A robot on 67 mm wheels measures its travel with a fork light sensor at each wheel. This part turns with the wheel and interrupts the beam. All positions are from the gearbox's inner face and the wheel's axis.

- It sits on a plastic stub 5.4 mm in diameter with two flats 3.7 mm apart, which stands 9 mm out of the gearbox. It must turn with the stub without slip.
- The sensor's gap is 5 mm wide. The beam crosses above the deck's top, which is 11.25 mm below the axis.
- The deck has an opening under it, 20.5 mm long and 7.6 mm wide, centred 7.6 mm from the gearbox.
- Screw ends stand 20.8 mm from the axis.
- One pulse for every 12 mm of travel or less, at up to 200 rpm.
- Make 8,000 a year.

A 67 mm wheel covers 210 mm a turn, so 12 mm a pulse needs at least 18 slots. Twenty give 10.5 mm.

The slots run from 7.6 to 11 mm radius, so their outer ends stop just above the deck's top, where the beam can reach them. They are 1.2 mm wide, and the bars between them are about as wide at the inner end and wider outside. A 2 mm rim closes them, which makes the disc 26 mm across. It dips 1.75 mm into the deck's opening.

At 2.8 mm thick it leaves 2.2 mm of the sensor's gap for play and gives the stub a fair length to hold. The bore follows the stub's rounds and flats, 0.06 mm tight across each, so it needs no screw. A 0.3 mm chamfer at its mouth starts the press.

That fit, repeated 8,000 times a year, calls for injection moulding. Black ABS blocks the light.

CAD program (build123d, mm):

```python
"""Encoder disc. z is the wheel's axis and points away from the gearbox; z = 0 is the disc's face toward the gearbox, 6.2 mm from it."""

from build123d import *

UP = (Align.CENTER, Align.CENTER, Align.MIN)
LEAD_IN = 0.3  # chamfer at the bore's mouth
STUB_D = 5.4
STUB_FLATS = 3.7
STUB_PRESS = 0.06
DISC_D, DISC_T, DISC_SLOTS, DISC_SLOT_IN, DISC_SLOT_OUT, DISC_SLOT_W = 26, 2.8, 20, 7.6, 11, 1.2


def flatted(diameter, flats):
    """A circle with two flats that face y."""
    with BuildSketch() as sketch:
        Circle(diameter / 2)
        Rectangle(diameter + 1, flats, mode=Mode.INTERSECT)
    return sketch.sketch


def stub_seat():
    return flatted(STUB_D - STUB_PRESS, STUB_FLATS - STUB_PRESS)


with BuildPart() as disc:
    Cylinder(DISC_D / 2, DISC_T, align=UP)
    chamfer(disc.edges().filter_by(GeomType.CIRCLE), 0.3)
    extrude(stub_seat(), DISC_T, mode=Mode.SUBTRACT)
    chamfer([e for e in disc.edges().group_by(Axis.Z)[0] if e.center().length < STUB_D], LEAD_IN)
    with BuildSketch():
        with PolarLocations((DISC_SLOT_IN + DISC_SLOT_OUT) / 2, DISC_SLOTS):
            RectangleRounded(DISC_SLOT_OUT - DISC_SLOT_IN, DISC_SLOT_W, 0.3)
    extrude(amount=DISC_T, mode=Mode.SUBTRACT)

result = disc.part
```
